- Encloses the motor of a small track drive, passes its heat on, and centres the drive in the track frame.
- Datum: the motor's mounting face, z outboard; 0° is the lead's side.
- Motor: base 18.96 mm across and 3 mm thick, with three M2 threads on 14.4 mm from 60°; bell 23 mm, turning, from z = 4.5 to 15.4. It arrives with lead and plug fitted. The lead leaves at 10.3 mm radius and z = 3.2 in a flat sleeve of 5.4 × 2.9 mm.
- Frame: 32 H8 bore, ending at z = 13.9, with a slot for the lead at 0°.
- Hub beyond the frame: 32 mm socket; a loose plate lies in it from z = 16.0 to 16.8, and six M1.6 threads on 28 mm from 30° start behind. A 2.1 mm hole at 180° on 28 mm fixes the angle.
- Nothing may pass z = −4.1.
- Splash water and sand; about 8 W of heat from the motor at held load.
- 1,000 a year; low weight wanted.

Heat and weight both point to aluminium. A one-piece cup in 6061-T6, turned and anodised, has no joint between wall and floor, and no vents.

Its 31.96 mm outside fits the frame's bore and the hub's socket alike, so one diameter lines up both. The 24.6 mm bore gives the bell 0.8 mm of air and leaves a 3.7 mm wall. Six 1.8 mm holes run the length of that wall, with 0.8 mm of metal inside them and 1.1 mm outside.

The motor's base sits in a 19 mm recess on a 2 mm floor, held by three countersunk screws. A 24 mm boss at the rear lets the long screws' heads sit beside it, below its face.

The lead's slot is 5 mm wide, so it grips the 5.4 mm sleeve. It is open to the rim: with a closed hole the plug would have to come off. Two ledges beside it take a cover. A pin pressed in at 180° sets the angle.

The model, in CadQuery:

```python
"""Motor housing. Here z = 0 is its rear face, 2 mm behind the motor's mounting face; z points outboard, and the lead's side is +X."""

import math
import cadquery as cq

SPROCKET_W = 8
M1_6_CLEAR = 1.8
M2_CLEAR = 2.2
EDGE, LEAD_IN = 0.2, 0.3
PILOT_PLAY = 0.04
RING_T = 2
POCKET_FLOOR = 23.2
NARROW_FACE, WIDE_FACE = 3, 6
FACES = (NARROW_FACE, NARROW_FACE, NARROW_FACE, WIDE_FACE)  # widths of the drive's planet gears beyond the loose plate, from the motor outward
SHORT_PIN_HOLE = 2  # for the pin at 180°; the smallest reamer, so the pin is 0.02 oversize for its press fit
CARRIER_T = 2.2
WASHER_T = 0.2
PLATE_T = 0.8
OUTPUT_T = 4.2
END_FLOAT = 0.2  # of the gears beyond the loose plate; their stack sets the plate's place, and so this housing's length
SHOULDER_T = 4.1
LABYRINTH = 0.4
HOUSING_D = 32
SEAT_START = SHOULDER_T + LABYRINTH + RING_T
CAP_CIRCLE, CAP_SCREWS, CAP_PHASE = 28, 6, 30
DOWEL_AT = (-CAP_CIRCLE / 2, 0)
DOWEL_GRIP = 3
DOWEL_CORE = 1.8
BOSS_D, BOSS_H = 24, 2.7
REAR_TO_FRAME, LEAD_FLAT = 15.9, 15.4  # the flat is on the lead's side, from the axis
MOTOR_CIRCLE, MOTOR_SCREWS, MOTOR_PHASE, SINK_D = 14.4, 3, 60, 4.4
SLOT_W, LEAD_H, LEAD_Z, SLOT_FLARE = 5, 2.5, 5.2, 0.6  # the lead's slot is open to the rim, and takes a motor with its sleeve and plug on
HOUSING_BORE, HOUSING_FLOOR, MOTOR_FLOOR = 24.6, LEAD_Z - LEAD_H / 2, 2
COVER_W = 8
COVER_T = 2
COVER_Z = LEAD_Z + LEAD_H / 2
BASE_D = 19
LUG_R = 10.3
RING_AT = -SPROCKET_W / 2
DRUM_AT = RING_AT + RING_T
HUB_AT = DRUM_AT - SEAT_START
HOUSING_AT = HUB_AT - REAR_TO_FRAME
GAP = END_FLOAT / (2 * len(FACES))
CARRIER_AT = [DRUM_AT + POCKET_FLOOR - OUTPUT_T - sum(face + 2 * GAP + WASHER_T + CARRIER_T for face in FACES[n + 1:]) for n in range(len(FACES))]
STACK_AT = CARRIER_AT[0] - FACES[0] - 2 * GAP - WASHER_T
PLATE_AT = STACK_AT - PLATE_T
HOUSING_L = PLATE_AT - HOUSING_AT


def polar(r, angle):
    return (r * math.cos(math.radians(angle)), r * math.sin(math.radians(angle)))


def spaced(count, phase=0):
    return [phase + 360 * k / count for k in range(count)]


def on_circle(d, angles):
    return [polar(d / 2, a) for a in angles]


def half_section(*corners):
    """A turned piece's half section through (diameter, z) corners."""
    return cq.Workplane("XZ").polyline([(d / 2, z) for d, z in corners]).close()


d = HOUSING_D - PILOT_PLAY
rim = cq.Workplane("XY", origin=(0, 0, HOUSING_L))
rear = cq.Workplane(cq.Plane(origin=(0, 0, 0), xDir=(1, 0, 0), normal=(0, 0, -1)))

housing = (
    half_section(
        (0, 0), (BOSS_D - 2 * EDGE, 0), (BOSS_D, EDGE), (BOSS_D, BOSS_H), (d - 2 * EDGE, BOSS_H), (d, BOSS_H + EDGE),
        (d, HOUSING_L - LEAD_IN), (d - 2 * LEAD_IN, HOUSING_L), (HOUSING_BORE + 2 * LEAD_IN, HOUSING_L), (HOUSING_BORE, HOUSING_L - LEAD_IN), (HOUSING_BORE, HOUSING_FLOOR),
        (BASE_D + 2 * LEAD_IN, HOUSING_FLOOR), (BASE_D, HOUSING_FLOOR - LEAD_IN), (BASE_D, MOTOR_FLOOR), (0, MOTOR_FLOOR))
    .revolve(360, (0, 0), (0, 1))
    .copyWorkplane(rim)
    .pushPoints(on_circle(CAP_CIRCLE, spaced(CAP_SCREWS, CAP_PHASE)))
    .hole(M1_6_CLEAR)
    .copyWorkplane(rear)
    .pushPoints(on_circle(MOTOR_CIRCLE, spaced(MOTOR_SCREWS, MOTOR_PHASE)))
    .cskHole(M2_CLEAR, SINK_D, 90, MOTOR_FLOOR)
    .copyWorkplane(rim)
    .pushPoints([DOWEL_AT])
    .cboreHole(DOWEL_CORE, SHORT_PIN_HOLE, DOWEL_GRIP, DOWEL_GRIP + 1)
)

# the flat
beyond_flat = cq.Workplane("YZ", origin=(LEAD_FLAT, 0, 0)).rect(2 * HOUSING_D, 3 * HOUSING_L).extrude(HOUSING_D)

# the lead's slot, with a flared mouth
slot = (
    cq.Workplane("YZ", origin=(LUG_R, 0, HOUSING_FLOOR + HOUSING_L / 2))
    .rect(SLOT_W, HOUSING_L)
    .extrude(LEAD_FLAT - LUG_R)
    .edges("|X")
    .fillet(LEAD_H / 2)
)
mouth = (
    cq.Workplane("YZ", origin=(LUG_R, 0, HOUSING_L))
    .polyline([
        (-SLOT_W / 2 - SLOT_FLARE, 0), (-SLOT_W / 2, -SLOT_FLARE),
        (SLOT_W / 2, -SLOT_FLARE), (SLOT_W / 2 + SLOT_FLARE, 0)])
    .close()
    .extrude(LEAD_FLAT - LUG_R)
)

# the cover's seat
seat = (
    cq.Workplane("YZ", origin=(LEAD_FLAT - COVER_T, 0, COVER_Z + HOUSING_L / 2))
    .rect(COVER_W, HOUSING_L)
    .extrude(COVER_T)
    .edges("|X")
    .fillet(LEAD_H / 2)
)

result = housing.cut(beyond_flat).cut(slot).cut(mouth).cut(seat)
```
